An operator winds each pedestal of a balancing machine along a fixed chain with a spanner, and this part takes the turning from the pedestal's side to a sprocket in its middle. Measured inwards from the operator's side of the 500 mm wide foot, bushes of 16 mm bore and 25 mm length lie flush with both sides, and the sprocket's 16 mm bore is centred at 250 mm, with a 5 mm cross hole in its hub at 241.5 mm; a hexagon head with the same bore, 16 mm long and cross-drilled 5 mm at its middle, sits 0.5 mm outside the foot. The sprocket already lies in its slot when the part is pushed in from the side, and then pulls with 300 N at 30.5 mm radius; 60 a year, in metal dust.

Since the sprocket is in its slot first, whatever carries it has to slide through a bush and the sprocket into the far bush. That asks for one diameter from end to end. I use C45 round bar of 15.96 mm, faced and chamfered on the lathe to 516 mm. It fills the head at one end and stops 0.5 mm short of the foot's far side, so nothing stands out there.

Two cross holes of 5 mm, 250 mm apart and square to each other, take spring pins for head and sprocket. A pin needs no shoulder or keyway, which would spoil the plain diameter.

Torque is small: 300 x 0.0305 = 9 N m. Bending decides. The chain pulls in the middle of a 475 mm span, and at the sprocket's pin hole this gives 150 x 229 / 187 = 184 MPa with the hole in its worst position. C45 bears that for a load wound by hand.

The model, in FreeCAD:

```python
"""Traverse shaft, along z. z = 0 is the head's inner face, 0.5 mm outside the foot, and z points out towards the operator."""

import FreeCAD as App
import Part
from FreeCAD import Vector

X = Vector(1, 0, 0)
Y = Vector(0, 1, 0)
Z = Vector(0, 0, 1)
BED_W = 500
SHAFT_D = 16
TRAVERSE_HEAD = (24, 16)
TRAVERSE_PIN = 5
SPROCKET_PIN = 8.5


def drill(shape, at, way, d, depth):
    return shape.cut(Part.makeCylinder(d / 2, depth, at, way))


shaft = Part.makeCylinder((SHAFT_D - 0.04) / 2, BED_W + TRAVERSE_HEAD[1], Vector(0, 0, -BED_W), Z)
shaft = shaft.makeChamfer(1, [e for e in shaft.Edges if isinstance(e.Curve, Part.Circle)])
shaft = drill(shaft, Vector(-SHAFT_D, 0, SPROCKET_PIN - BED_W / 2 - 0.5), X, TRAVERSE_PIN, 2 * SHAFT_D)
shaft = drill(shaft, Vector(0, -SHAFT_D, TRAVERSE_HEAD[1] / 2), Y, TRAVERSE_PIN, 2 * SHAFT_D)

result = shaft
Part.show(result)
```
